Please design the insulating end piece for a stator core; one part number must serve both ends, so 6,000 a year. z = 0 is the core's end face. The core has a 72 mm bore and twelve teeth 10 mm wide, at 15° and every 30° on, with slots from radius 37.8 to 55.6 that open 3 mm wide into the bore. Slot liners of 0.3 mm paper stand 4 mm out of every slot. A needle winds 108 turns of 0.71 mm wire round each tooth, between radius 39.3 and 53.7, and the part must carry and contain them. At one end, 24 knurled pins of 1.2 mm take the wire ends, at 56.3 mm along each tooth's middle line and 8.5 to either side. A ring-shaped circuit board lies at z = 17, held by four 2.2 mm thread-forming screws at radius 57.6, at 45° and every 90°. The housing around is 124 mm in diameter. The winding reaches 145 °C on 400 V mains.

At 145 °C and with hot soldering on its pins, the part needs a plastic that stays stiff: PPS with 40% glass. Its many walls all rise from one flat face, so it moulds in a simple two-part tool with 1° of draft.

A 1.8 mm ring, 121 across, covers the core's end. On each tooth a saddle lifts the wire 5.5 mm, above the paper cuffs, with edges rounded to 1 mm for the wire. Guards 11 mm high at the bore and a 13 mm fence behind keep the turns in place.

The pins press into 1.12 mm holes in bosses on the fence. These bosses overhang the slots at 4.1 mm, so they also stop the liners from sliding. Four posts reach 17 mm to the board, with 1.9 mm pilot holes. Saddles and posts are hollow from below, against thick lumps that would sink. The saddles' hollows run on to radius 57, which leaves about 2.5 mm at the fence's foot. If they stopped just behind the wire, at radius 54.7, solid lumps up to 4.8 mm thick would remain there, which can sink or hold voids. At the four posts, the saddle's hollow and the post's run into one.

The part in CadQuery (millimetres):

```python
"""End insulator."""

from math import cos, radians, sin, tan
import cadquery as cq

SLOTS = 12
STATOR_BORE = 72
TOOTH_W, SLOT_OPENING, SLOT_SHOULDER, SLOT_BOTTOM, SLOT_R = 10, 3, 37.8, 55.6, 0.6
LINER_CUFF = 4
LINER_PLAY = 0.1
INSULATOR_D, INSULATOR_IN_D, INSULATOR_T, INSULATOR_H, SADDLE_H = 121, 73, 1.8, 17, 5.5
FENCE_T, FENCE_H, GUARD_FROM, GUARD_T, GUARD_W, GUARD_H = 1.8, 13, 37.6, 1.5, 9.8, 11
POSTS, POST_AT_R, POST_D, POST_HOLE, POST_HOLE_DEPTH, POST_CORE, MOULD_DRAFT = 4, 57.6, 5.4, 1.9, 6.5, 9, 1
COIL_FROM = 39.3
SADDLE_CORE_TO = 57  # the saddles' hollows run on to the fence's foot, so that no thick lump is left there
COIL_BEND = 1
TERMINALS = ((56.3, 8.5), (56.3, -8.5))  # pins for the start and the finish of a coil, on its tooth
TERMINAL_D = 1.2
TERMINAL_DEPTH = 4
TERMINAL_TIGHT = 0.08
TERMINAL_BOSS_D = 3.6
HALF_SLOT = 180 / SLOTS
TOOTH_ANGLES = [HALF_SLOT * (2 * k + 1) for k in range(SLOTS)]
POST_ANGLES = [45 + 360 / POSTS * k for k in range(POSTS)]


def polar(r, angle):
    return r * cos(radians(angle)), r * sin(radians(angle))


def turned(point, angle):
    a = radians(angle)
    return point[0] * cos(a) - point[1] * sin(a), point[0] * sin(a) + point[1] * cos(a)


TERMINAL_SPOTS = [turned(spot, a) for a in TOOTH_ANGLES for spot in TERMINALS]
POST_SPOTS = [polar(POST_AT_R, a) for a in POST_ANGLES]


def on_tooth(x, y):
    """A point of the tooth below a slot, in that slot's frame."""
    return turned((x, y), -HALF_SLOT)


def flank_at(u, offset=0.0):
    """Where the tooth's flank, moved into the slot by offset, crosses u."""
    y = TOOTH_W / 2 + offset
    return on_tooth((u - y * sin(radians(HALF_SLOT))) / cos(radians(HALF_SLOT)), y)


def slot_cutter():
    """One slot about +x, with its opening into the bore."""
    half = [(STATOR_BORE / 2 - 1, -SLOT_OPENING / 2), (SLOT_SHOULDER, -SLOT_OPENING / 2), flank_at(SLOT_SHOULDER), flank_at(SLOT_BOTTOM)]
    return (
        cq.Workplane()
        .polyline(half + [(u, -v) for u, v in half[::-1]])
        .close()
        .extrude(LINER_CUFF + LINER_PLAY)
        .edges("|Z and >X")
        .fillet(SLOT_R)
    )


def saddle():
    """Carries the wire over a tooth's end, above the liners' cuffs."""
    foot = (GUARD_W - 0.2) / 2
    top = foot - (SADDLE_H - INSULATOR_T) * tan(radians(MOULD_DRAFT))
    return (
        cq.Workplane("YZ")
        .workplane(offset=GUARD_FROM + GUARD_T / 2)
        .polyline([(-foot, INSULATOR_T), (foot, INSULATOR_T), (top, SADDLE_H), (-top, SADDLE_H)])
        .close()
        .extrude(POST_AT_R + 0.3 - GUARD_FROM - GUARD_T / 2)
        .edges("|X and >Z")
        .fillet(COIL_BEND)
    )


slot, bridge = slot_cutter(), saddle()
base = cq.Plane.XY(origin=(0, 0, INSULATOR_T))

insulator = cq.Workplane().circle(INSULATOR_D / 2).circle(INSULATOR_IN_D / 2).extrude(INSULATOR_T)

# fence behind the coils
fence_inside = (
    cq.Workplane(base)
    .transformed(rotate=(0, 0, HALF_SLOT))
    .polygon(SLOTS, 2 * (SLOT_BOTTOM + 0.1) / cos(radians(HALF_SLOT)))
    .extrude(FENCE_H - INSULATOR_T, taper=-MOULD_DRAFT)
)
fence = (
    cq.Workplane(base)
    .transformed(rotate=(0, 0, HALF_SLOT))
    .polygon(SLOTS, 2 * (SLOT_BOTTOM + FENCE_T + 0.1) / cos(radians(HALF_SLOT)))
    .extrude(FENCE_H - INSULATOR_T, taper=MOULD_DRAFT)
    .cut(fence_inside)
)
insulator = insulator.union(fence)

# guards on the tooth tips
guards = (
    cq.Workplane(base)
    .polarArray(GUARD_FROM + GUARD_T / 2, HALF_SLOT, 360, SLOTS)
    .rect(GUARD_T, GUARD_W)
    .extrude(GUARD_H - INSULATOR_T, taper=MOULD_DRAFT)
)
insulator = insulator.union(guards)
insulator = insulator.union(cq.Workplane().polarArray(0, HALF_SLOT, 360, SLOTS).eachpoint(bridge.val()))

# posts that carry the board
posts = (
    cq.Workplane(base)
    .pushPoints(POST_SPOTS)
    .circle(POST_D / 2)
    .extrude(INSULATOR_H - INSULATOR_T, taper=MOULD_DRAFT)
)
insulator = insulator.union(posts)

# bosses for the terminal pins; they overhang the slots, and stop the liners lengthwise
bosses = (
    cq.Workplane(base)
    .pushPoints(TERMINAL_SPOTS)
    .circle(TERMINAL_BOSS_D / 2)
    .extrude(FENCE_H - INSULATOR_T, taper=MOULD_DRAFT)
)
insulator = insulator.union(bosses)

insulator = insulator.cut(cq.Workplane().polarArray(0, 0, 360, SLOTS).eachpoint(slot.val()))

terminal_holes = (
    cq.Workplane(origin=(0, 0, FENCE_H))
    .pushPoints(TERMINAL_SPOTS)
    .circle((TERMINAL_D - TERMINAL_TIGHT) / 2)
    .extrude(-TERMINAL_DEPTH)
)
post_holes = (
    cq.Workplane(origin=(0, 0, INSULATOR_H))
    .pushPoints(POST_SPOTS)
    .circle(POST_HOLE / 2)
    .extrude(-POST_HOLE_DEPTH)
)
insulator = insulator.cut(terminal_holes).cut(post_holes)

# posts and saddles are cored from below
post_cores = cq.Workplane().pushPoints(POST_SPOTS).eachpoint(cq.Solid.makeCone(1.4, 1.2, POST_CORE))
saddle_core = (
    cq.Workplane()
    .placeSketch(cq.Sketch().rect(SADDLE_CORE_TO - COIL_FROM, TOOTH_W - 2 * INSULATOR_T).vertices().fillet(1))
    .extrude(SADDLE_H - INSULATOR_T, taper=2 * MOULD_DRAFT)
)
saddle_cores = (
    cq.Workplane()
    .polarArray((COIL_FROM + SADDLE_CORE_TO) / 2, HALF_SLOT, 360, SLOTS)
    .eachpoint(saddle_core.val())
)
insulator = insulator.cut(post_cores).cut(saddle_cores)

result = insulator
```
